Magazines slide on to a lift platform over two chains. A guide on each side leads them in and covers the chain.

Datum: x = 0 on the guiding face, positive toward the magazine; y from the chain's middle; z from its top.

- Magazine: metal, 400 mm long, base from z 0 to 10; it may arrive 3 mm off line from either end.
- Chain, on the +x side: reaches y = ±224 and down to z -57.
- Mounting strip, on the +x side, z -8 to -22: M5 screws at y ±70 and ±145, z -15.
- On one side a clamp nose 112 mm wide passes through at y 0 above z -1, with two 12 mm rods at y ±45, z -32, and a rod between them.
- That side also carries a cable bracket: M3 screws at y 107 and 127, z -42.
- The clamp presses the magazine to the opposite guide with 225 N.
- 200 a year; one design for both sides if possible.

Magazines scrape along this face all day, and paint would come off. Bare stainless sheet of 2 mm has no coat to lose. It is laser-cut and bent twice.

The straight face is 410 mm long, a little more than the magazine. At each end 16 mm flares out by 4 mm, which catches a magazine 3 mm off line. The top stands 8 mm up, enough to bear on the magazine's base. The skirt reaches down to z -60, past the chain's lowest point, and hides it from the side but for 3 mm at each end and what shows through the clamp's openings.

Clamping bends the top outward over the screws: 225 N × 19 mm on a section of 388 x 2 mm gives 17 MPa.

A notch 116 mm wide lets the clamp's nose through, and one long slot takes all three rods. The M5 holes lie symmetrically, so the same piece, turned round, serves both sides; on one of them the bracket's threads stay empty.

The part in build123d (millimetres):

```python
"""Side guide. Flared at both ends, and notched for the clamp's jaw; its skirt covers chain and sprockets. x = 0 is the guiding face."""

from build123d import *

Z = Vector(0, 0, 1)


def grid(us, vs):
    return [(u, v) for u in us for v in vs]


def about(middle, *offsets):
    return sorted(middle + side * offset for offset in offsets for side in (-1, 1))


CLEAR = {2.5: 2.9, 3: 3.4, 4: 4.5, 5: 5.5, 6: 6.6, 8: 9, 10: 11}
SHEET = 2
BEND_R = 2
ENERGY_END = (22, 25, 36)
ENERGY_Z = (555, -60)  # lower ends of the cable chain's two end brackets: the fixed one from the floor, the moving one from the top of the magazine's chains
CARRIER_SCREWS = grid((440, 460), [ENERGY_Z[1] + ENERGY_END[2] / 2])
CHAIN_PITCH = 9.525
AXLE_Y = (372, 372 + 41 * CHAIN_PITCH)
DECK_MID = sum(AXLE_Y) / 2
WEAR_SCREWS = [(y, -15) for y in about(DECK_MID, 70, 145)]
GUIDE_LENGTH, GUIDE_TOP, GUIDE_SKIRT, GUIDE_FLARE, JAW_WIDTH = 410, 8, -60, (16, 4), 112
CLAMP_Z = -32
JAW_ROD_D = 12
JAW_ROD_OFF = 45
CUT = Mode.SUBTRACT


def side_plane(x):
    """Sketches in (y, z), and extrudes toward +x."""
    return Plane.YZ.offset(x)


def outline(corners, r=0, mode=Mode.ADD):
    """A polygon in the open sketch. A corner's third number is its own radius."""
    face = Face(Wire.make_polygon([corner[:2] for corner in corners]))
    for u, v, *own in corners:
        if radius := own[0] if own else r:
            face = face.fillet_2d(radius, [face.vertices().sort_by_distance((u, v, 0))[0]])
    add(face, mode=mode)


def window(us, vs, r, mode=CUT):
    with Locations((sum(us) / 2, sum(vs) / 2)):
        RectangleRounded(abs(us[1] - us[0]), abs(vs[1] - vs[0]), r, mode=mode)


def rounds(spots, d, mode=CUT):
    with Locations(*spots):
        Circle(d / 2, mode=mode)


def slots(spots, length, width, angle=0, mode=CUT):
    with Locations(*spots):
        SlotOverall(length, width, rotation=angle, mode=mode)


def folded(path, t, r=BEND_R):
    """The section of a bent sheet in the open sketch: path is one face, and the metal lies to its left."""
    points = [Vector(point) for point in path]
    ways = [(b - a).normalized() for a, b in zip(points, points[1:])]
    face, back = [], []
    for point, before, after in zip(points, [ways[0], *ways], [*ways, ways[-1]]):
        inner = point + Z.cross(before + after) * (t / (1 + before.dot(after)))
        hand = before.cross(after).Z
        radii = (0, 0) if abs(hand) < 1e-9 else (r + t, r) if hand > 0 else (r, r + t)
        face.append((point.X, point.Y, radii[0]))
        back.append((inner.X, inner.Y, radii[1]))
    outline(face + back[::-1])


half, (run, flare) = GUIDE_LENGTH / 2, GUIDE_FLARE
with BuildPart() as part:
    with BuildSketch(Plane.XY.offset(GUIDE_SKIRT)):
        folded([(-flare, -half - run), (0, -half), (0, half), (-flare, half + run)], SHEET)
    extrude(amount=GUIDE_TOP - GUIDE_SKIRT)
    with BuildSketch(side_plane(-SHEET)):
        window(about(0, JAW_WIDTH / 2 + 2), (-3, GUIDE_TOP + 5), 2, Mode.ADD)
        slots([(0, CLAMP_Z)], 2 * JAW_ROD_OFF + JAW_ROD_D + 4, JAW_ROD_D + 4, mode=Mode.ADD)
        rounds([(y - DECK_MID, z) for y, z in WEAR_SCREWS], CLEAR[5], Mode.ADD)
        rounds([(DECK_MID - y, z) for y, z in CARRIER_SCREWS], 3, Mode.ADD)
    extrude(amount=SHEET, mode=CUT)

result = part.part
```
